One half of a toy robot's shoulder cannon, on the side next to the head. The cannon only lights up and shoots nothing.
- Datum: a point on the cannon's axis, with x forward along it. The halves meet in the upright plane through the axis. The axis points up 6 degrees.
- Below: a cradle, which is glued to the other half. The body lies in its saddle, a level trough of 18.2 mm radius whose centre line runs 1.4 mm above the datum, and which reaches 14 mm to the front and to the back. From the saddle's bottom an upright stub 8 mm wide and 10 mm long rises from 16.8 to 11.8 mm straight under the datum. It locates the cannon and lets two thin leads in.
- Front: a round lamp face of 26.5 mm, with a rim 29 mm across and 1.5 mm thick whose rear side is at x = 16.2. A key 2 mm wide on top must stop it from turning.
- Other half: its screw boss, 4.8 mm across, stands at x = -9, 2 mm above the axis, and ends 2 mm short of the meeting plane. The screw is 2.3 x 8 mm.
- The head's ear comes within 20.7 mm of the meeting plane.
- 100,000 a year, for indoor play.

This half traps the lamp face, takes one side of the stub and hides the screw. Since the head stands beside it, the screw is driven from this side, through a 5 mm well, and the outer half stays clean.

The body is a cone that widens from 13.9 to 18.3 mm radius, which leaves 2.4 mm to the ear. It is 48.2 mm long. Inside the mouth a groove 1.7 mm wide takes the lamp's rim, and a notch at its top takes the key. When the halves close, the face is held without glue.

A pocket for the stub is cut through the underside. It is turned by 6 degrees against the axis, so that the stub stands upright while the cannon points up. The halves are screwed together before the cannon is set on the stub, since the saddle's side would stop this half on its way in.

A sight stands on top, on a hollow base, and three grooves about half a millimetre deep ring the body. The part is ABS, injection moulded, with walls of about 1.7 to 2 mm in the plain body, 1.1 to 1.3 mm under the grooves, 2.1 to 3.5 mm at the stepped mouth and 4.6 mm at the shoulder behind the lamp's rim, and draws square to the meeting plane.

CAD program (CadQuery, mm):

```python
"""Cannon inner."""

import math
import cadquery as cq

WALL = 1.5
DRAFT, RIB_DRAFT = 1.0, 0.6
CLEARANCE, BOSS = 2.6, 4.8
WELL, WELL_BOSS, WELL_FLOOR = 5.0, 7.6, 1.6
CANNON_PITCH = 6
CANNON = [(-27, 0), (-26.5, 9, 3), (-23, 13.9, 2), (16, 18.3, 1), (16.4, 17), (18.5, 16.9, 0.6), (18.9, 15.7), (21, 15.5, 0.6), (21.2, 13.5)]
CANNON_ROOM = [(-25.2, 0), (-24.8, 8.2, 2), (-22, 12.3, 1), (14.5, 16.3), (14.7, 13.6), (16, 13.6), (16.1, 14.7), (17.8, 14.7), (17.9, 13.4), (22, 13.4)]
CANNON_BANDS = (-16, -8, 9)
CANNON_SIGHT = [(-6, 14), (14, 16), (13.5, 20.3, 1), (7.472727, 20.701818), (-3, 19, 2)]
CANNON_SIGHT_TOP = [(4.5, 17.3), (10.5, 17.3), (10.5, 23.3, 0.8), (5.5, 23.3, 0.8)]
SIGHT_BASE, SIGHT_DEPTH = [(3, 12), (14.2, 12), (13.8, 19.8, 1), (3.6, 19.4, 1)], 4.5
CANNON_SCREW = -9
CANNON_FACE_AT = 16.2
POST_STUB = (4, 5)


def outline(plane, corners, grow=0.0):
    """The wire through the corners, rounded where they have a radius; a counterclockwise one moves outward by grow."""
    spots = [cq.Vector(p[0], p[1]) for p in corners]
    turns = []
    for k, p in enumerate(corners):
        a = (spots[k] - spots[k - 1]).normalized()
        b = (spots[(k + 1) % len(spots)] - spots[k]).normalized()
        bend = math.atan2(a.cross(b).z, a.dot(b))
        corner = spots[k] + cq.Vector(a.y + b.y, -a.x - b.x) * (grow / (1 + math.cos(bend)))
        radius = p[2] if len(p) > 2 else 0
        if radius and grow:
            radius = max(radius + grow, 0.9)
        reach = radius * math.tan(abs(bend) / 2)
        turns.append((corner - a * reach, corner + b * reach))
    wire = plane.moveTo(turns[-1][1].x, turns[-1][1].y)
    for start, end in turns:
        wire = wire.lineTo(start.x, start.y)
        if (end - start).Length > 1e-6:
            wire = wire.tangentArcPoint((end.x, end.y), relative=False)
    return wire.close()


def prism(corners, z0, z1, draft=DRAFT, grow=0.0):
    """An extrusion from z0 to z1 that narrows toward z1 by the draft."""
    return outline(cq.Workplane("XY", origin=(0, 0, z0)), corners, grow).extrude(z1 - z0, taper=draft)


def turned(corners):
    """Corners (x, radius) revolved about X."""
    return outline(cq.Workplane("XY"), corners).revolve(360, (0, 0), (1, 0)).rotate((0, 0, 0), (1, 0, 0), -90)


def upright(corners, x, y):
    """Corners (z, radius) revolved about a vertical axis at x, y."""
    points = [(r, z) for z, r in corners]
    return cq.Workplane("XZ", origin=(x, y, 0)).polyline(points).close().revolve(360, (0, 0), (0, 1))


def well_boss(x, y, meet=0.0):
    foot, top = meet - 1, 40
    spread = (top - foot) * math.tan(math.radians(RIB_DRAFT))
    return upright([(foot, 0), (foot, WELL_BOSS / 2), (top, WELL_BOSS / 2 + spread), (top, 0)], x, y)


def well(x, y, meet=0.0):
    """A screw's well, its clearance hole, and the chamfered socket that takes the other half's boss."""
    socket, floor = BOSS / 2 + 0.08, meet + WELL_FLOOR
    return upright([(meet - 1.1, 0), (meet - 1.1, socket + 0.4), (meet - 0.7, socket), (meet, socket), (meet, CLEARANCE / 2), (floor, CLEARANCE / 2),
                    (floor, WELL / 2), (45, WELL / 2 + (45 - floor) * math.tan(math.radians(RIB_DRAFT))), (45, 0)], x, y)


def cannon_notches():
    """The seat of the cradle's stub, the slot for the face's key, and the hollow of the sight's base."""
    stub = (
        cq.Workplane("XY", origin=(0, -16.5, -1))
        .rect(2 * (POST_STUB[1] + 0.08), 9 + 2 * 0.08)
        .extrude(POST_STUB[0] + 0.08 + 1, taper=DRAFT)
        .rotate((0, 0, 0), (0, 0, 1), -CANNON_PITCH)
    )
    key = cq.Workplane("XY").box(2.3, 2.7, 2.15, centered=False).translate((CANNON_FACE_AT - 2, 12, -1))
    return [stub, key, prism(SIGHT_BASE, -1, SIGHT_DEPTH - WALL, grow=-WALL)]


def cannon_room():
    return turned([*CANNON_ROOM, (CANNON_ROOM[-1][0], 0)])


half = turned([*CANNON, (CANNON[-1][0], 0)])
for x in CANNON_BANDS:
    radius = CANNON[2][1] + (x - CANNON[2][0]) * math.tan(math.radians(CANNON_PITCH))
    half = half.cut(turned([(x - 0.9, radius + 1), (x - 0.4, radius - 0.4), (x + 0.4, radius - 0.4), (x + 0.9, radius + 1)]))

sight = prism(CANNON_SIGHT, -0.5, 1.9).union(prism(CANNON_SIGHT_TOP, -0.5, 1.9))
sight_base = prism(SIGHT_BASE, -0.5, SIGHT_DEPTH, 2.0).faces(">Z").edges().fillet(0.8)
half = half.union(sight).union(sight_base)

under = cq.Workplane("XY").box(100, 100, 50, centered=(True, True, False)).translate((0, 0, -50))
half = half.cut(cannon_room()).cut(under)

inside = turned([(-20, 0), (-20, 13.3), (5, 15.9), (5, 0)])
half = half.union(well_boss(CANNON_SCREW, 2, -2).intersect(inside))
half = half.cut(well(CANNON_SCREW, 2, -2))
for notch in cannon_notches():
    half = half.cut(notch)

result = half.mirror("XY")
```
